Inside a welding machine's control case, the 400 V switchgear sits in a long sheet-steel trough. This part closes one end of it, against fingers, tools and oil spray.

- The trough is bent from 1 mm DC01. Inside it is 208 mm wide and 100 mm deep, with bends of 1 mm inside radius along the floor.
- A flat steel frame, 2 mm thick, lies on the trough's rim and also covers this part's upper edge. A gasketed cover is screwed to the frame.
- The end must be tight, and bonded electrically to the trough, which is earthed.
- No cable passes here.
- The outside of the end should be flush with the trough.
- Two per machine, 300 a year.

No cable or screw passes here, so the end can be a plain plate. I set it inside the trough, flush with the cut edge: 208 mm wide and 100 mm high, up to the rim. The two lower corners are rounded to 1 mm, like the bends that they lie in; square corners would hold the plate off the floor.

It is 1 mm DC01, the trough's own sheet, so both sides of the weld heat alike. Welding along floor, walls and frame closes the seam and earths the plate without a strap. Flanges would give an overlap for rivets or spot welds, but would cost three bends and leave seams to seal.

The plate is laser cut and zinc plated together with the box, after welding.

The part in OpenSCAD (millimetres):

```openscad
// Switch box end.

$fn = 96;

SHELF_Z = 207;
GEAR_X = 105;
GEAR_TOP = 308;
GEAR_T = 1;

half = GEAR_X;
depth = GEAR_TOP - SHELF_Z;

x = half - GEAR_T;
y = GEAR_T - depth;

// A plate below the x axis, its two lower corners rounded.
module outline(x, y, r) {
    hull() {
        translate([-x, y + r])
            square([2 * x, -y - r]);
        for (side = [-1, 1])
            translate([side * (x - r), y + r])
                circle(r);
    }
}

linear_extrude(GEAR_T)
    outline(x, y, GEAR_T);
```
